The sloping control panel of a laboratory mixer needs a front face that the user looks through, presses and wipes daily with soap or 70% ethanol. Nothing wet may get in at the keys, lamps or display.

Sizes in mm from the panel's midline at the row of keys, Y up the slope:
- Recess in the case: 0.25 deep up to Y 12, X ±107.9, top edge at Y 27.4. The sides end at Y -16.9, and the lower edge is an arc through (0, -40.4). Above Y 12 the case curves down from the panel's plane at radius 372 while the recess's floor stays flat, so the recess grows shallower and runs out at Y 25.6. A dark layer 0.125 thick already lies in it, glued to the case, and the face is glued to that layer.
- Four keys at X -42.7, -27.1, -11.5 and 4.1. Their buttons stand 0.4 below the panel's face and travel 0.25, at 2 to 4 N.
- Display window 32 x 15.5 at (-74.5, 0); three lamps beside the keys.
- Potentiometer at (55.5, 0): its nut seals in a pocket 17 across, under a knob 30 across. Round the knob the dark layer has a scale of radius 18, which is read through the face.

We build 2,000 mixers a year, with one face each.

Keys, lamps and display all have to work through this face without letting liquid in, so it is one clear sheet with no opening over any of them. The glue under it must run unbroken along the outer edge and round the hole, or liquid creeps in there. PET is clear, flexes without cracking and stands soap and ethanol. Laser cutting needs no tool for a flat outline.

The film is 0.125 mm thick, which with the dark layer fills the recess's 0.25 mm and leaves no room for the glue. Two layers of the usual 0.05 mm glue film lift the face 0.1 mm above the case up to Y 12. Above that the case curves away, and at the film's top edge it lies 0.4 mm below the film's face, so a cloth can catch the film's edge, there most of all. The case's designer is therefore asked to let the recess's floor follow the curve, 0.35 mm under the case's surface up to Y 27.4, and to set the seat of the display's clear pane 0.1 mm deeper with it. The film is cut flat and bends to the curve easily, so its face then lies flush with the case up to its top edge. At a key, where no glue lies under the dark layer, the film must then give 0.1 mm to reach the button and 0.25 mm more to work it. Twice the thickness would be eight times as stiff in bending and would stand proud, where a cloth could catch its edge.

The outline is 0.4 mm smaller than the recess all round, so the film drops in without buckling. Its corners are rounded by 0.5 mm.

The single hole, 19 mm across, is for the potentiometer. It leaves 1 mm round the nut's pocket, so that the nut seals on the case and not on film. The knob overlaps the hole by 5.5 mm and hides it.

The model, in build123d:

```python
"""Key film. The clear face of the panel, unbroken over keys, lamps, scale and display."""

from build123d import *

FILM_T = 0.125
OVERLAY_X = 107.5
OVERLAY_TOP = 27
OVERLAY_CORNER = -16.5
OVERLAY_BOTTOM = -40
NUT_SEAT_R = 8.5
KNOB_AT = (55.5, 0)


def overlay_outline(grown=0):
    x = OVERLAY_X + grown
    with BuildSketch() as outline:
        with BuildLine():
            Polyline((-x, OVERLAY_CORNER - grown), (-x, OVERLAY_TOP + grown), (x, OVERLAY_TOP + grown), (x, OVERLAY_CORNER - grown))
            ThreePointArc((x, OVERLAY_CORNER - grown), (0, OVERLAY_BOTTOM - grown), (-x, OVERLAY_CORNER - grown))
        make_face()
        fillet(outline.vertices(), 0.5)
    return outline.sketch


with BuildPart() as film:
    extrude(overlay_outline(), FILM_T, dir=(0, 0, 1))
    with Locations(KNOB_AT):
        Hole(NUT_SEAT_R + 1)

result = film.part
```
